- Joins the lower end of a robot's shank linkage to the block that rocks in the foot. 20 a year.
- Datum: centre of the face against that block; y to the rear, z up toward the knee.
- Block: 88 × 92 mm, with M3 screws at (±31, ±33). A cable grommet with a 25 mm flange, 2 mm high, stands at x = −25.5 on both legs.
- Four bars pivot outside on M4 screws at (y, z) = (−38, 17) and (38, 35), with their inner faces at x = ±52. They swing 45° one way and 28° the other.
- A 6 mm rod across the part at (−1.6, 52) carries a polyurethane buffer outside each face. Without power, the leg's bars strike each buffer with about 460 N.
- A cross-piece screws to both sides at y = −8, z = 14 and 34.
- The cable is tied to a 12.5 mm square tie base, glued inside on the part's base at (0, −33).
- A crank at the knee sets 6 mm between this part and the bars.
- Low mass is wanted.

With bars on both outer faces and a block underneath, the natural form is a U: base on the block, walls 92 mm over their outer faces. I cut it from 2 mm 5052-H32, fold it, and then drill the pivot, rod and nut holes in a jig, so that they line up across both walls.

At the rear both walls are 44 mm high for the pivot at 35 mm. In front the pivot is at 17 mm, so the edge slopes down to 24 mm. Both pivots keep 7.5 mm to the upright edges for M4 clinch nuts.

The rod lies above the wall, so a lug 14 mm wide reaches up to 59 mm round its 6.1 mm hole. A buffer's blow puts 460 / (6 × 2) = 38 MPa on that hole.

A 26 mm hole in the base at x = −25.5 clears the grommet's flange on both legs. Its twin at +25.5 only saves mass. A 16 × 28 mm and a 44 × 16 mm window lighten the base between the screws. In front it stays whole for the tie base.

CAD program (OpenSCAD, mm):

```openscad
// Ankle bracket.

$fn = 96;
eps = 0.01;

SIDES = [-1, 1];
SHEET = 2;  // thickness
CLEAR_M3 = 3.4;
NUT_HOLE_M3 = 4.2;
NUT_HOLE_M4 = 5.4;
NUT_EDGE = 7.5;  // from the middle of an M4 clinch nut to the sheet's edge
WINDOW_CORNER = 5;
CRADLE_X = 31;
CRADLE_Y = [16, 33];
BLOCK_SCREWS = [for (i = SIDES, j = SIDES) [i * CRADLE_X, j * CRADLE_Y[1]]];
WIRE_X = 25.5;  // from the middle to each 26 mm hole
// lighten the base
BACK_WINDOW = [44, 16];
BACK_WINDOW_Y = 27;
MIDDLE_WINDOW = [16, 28];
LINK = 135;
BAR_W = 16;
PIVOT_Y = 38;
// the bars' upper pivots, from the middle of the knee
KNEE_FRONT = 38;
KNEE_REAR = 20;
STAGE = 190;  // from the middle of the knee to the face against the block
END_FRONT = STAGE - LINK - KNEE_FRONT;
END_REAR = STAGE - LINK - KNEE_REAR;
END_PIVOTS = [[-PIVOT_Y, END_FRONT], [PIVOT_Y, END_REAR]];
BRACKET_SPAN = 92;
BRACKET_DEPTH = 2 * (PIVOT_Y + NUT_EDGE);
BRACKET_CORNER = 6;
END_HEIGHT = 44;
EAR_TOP = 62;
ANKLE_SHOULDER = [[-20, END_HEIGHT], [-BRACKET_DEPTH / 2, 24]];
BUFFER_D = 16;
// the bar's angle, and from its pivot
STAGE_STOP = 45;
BUFFER_ALONG = 40;
BUFFER_ACROSS = (BAR_W + BUFFER_D) / 2;
ROD_Y = PIVOT_Y - BUFFER_ALONG * sin(STAGE_STOP) - BUFFER_ACROSS * cos(STAGE_STOP);
ROD_Z = END_REAR + BUFFER_ALONG * cos(STAGE_STOP) - BUFFER_ACROSS * sin(STAGE_STOP);
ROD_HOLE = 6.1;
ROD_LUG = 14;
ROD_LUG_FILLET = 3;
WEB_Y = 16;
WEB_Z = 24;
WEB_SCREW = 8;
WEB_PITCH = 20;
GROMMET = [20, 15, 25];

module rounded_rectangle(size, r) {
    offset(r = r)
        square([size[0] - 2 * r, size[1] - 2 * r], center = true);
}

// The section of a sheet bent to a U, with an inside radius of one thickness.
module u_section(span, height, sheet) {
    difference() {
        hull() {
            for (i = SIDES)
                translate([i * (span / 2 - 2 * sheet), 2 * sheet])
                    circle(2 * sheet);
            translate([-span / 2, height - sheet])
                square([span, sheet]);
        }
        translate([0, sheet + height])
            rounded_rectangle([span - 2 * sheet, 2 * height], sheet);
    }
}

// In the base: one in the middle, and one toward each of those sides (1 is the rear).
module back_windows(sides) {
    rounded_rectangle(MIDDLE_WINDOW, WINDOW_CORNER);
    for (j = sides)
        translate([0, j * BACK_WINDOW_Y])
            rounded_rectangle(BACK_WINDOW, WINDOW_CORNER);
}

// The wall without its lug: square at the base, rounded above.
module end_outline(front) {
    half = BRACKET_DEPTH / 2;
    hull() {
        translate([-half, 0])
            square([2 * half, SHEET]);
        translate([half - BRACKET_CORNER, END_HEIGHT - BRACKET_CORNER])
            circle(BRACKET_CORNER);
        // the front corners
        offset(r = SHEET) offset(delta = -SHEET)
            polygon(concat([[-half, 0], [0, 0], [0, END_HEIGHT]], front));
    }
}

// The outline and holes of both walls, with those corners in front.
module end_side(front) {
    difference() {
        offset(r = -ROD_LUG_FILLET) offset(delta = ROD_LUG_FILLET)
            union() {
                end_outline(front);
                hull()
                    for (z = [END_REAR, ROD_Z])
                        translate([ROD_Y, z])
                            circle(ROD_LUG / 2);
            }
        translate([ROD_Y, ROD_Z])
            circle(ROD_HOLE / 2);
        for (p = END_PIVOTS)
            translate(p)
                circle(NUT_HOLE_M4 / 2);
        for (j = SIDES)
            translate([WEB_SCREW - WEB_Y, WEB_Z + j * WEB_PITCH / 2])
                circle(CLEAR_M3 / 2);
    }
}

module bracket(front) {
    difference() {
        intersection() {
            rotate([90, 0, 90])
                linear_extrude(BRACKET_SPAN + 2 * eps, center = true)
                    end_side(front);
            rotate([90, 0, 0])
                linear_extrude(2 * BRACKET_DEPTH, center = true)
                    u_section(BRACKET_SPAN, EAR_TOP, SHEET);
        }
        translate([0, 0, -eps])
            linear_extrude(SHEET + 2 * eps) {
                for (p = BLOCK_SCREWS)
                    translate(p)
                        circle(NUT_HOLE_M3 / 2);
                for (i = SIDES)
                    translate([i * WIRE_X, 0])
                        circle((GROMMET[2] + 1) / 2);
                back_windows([1]);
            }
    }
}

bracket(ANKLE_SHOULDER);
```
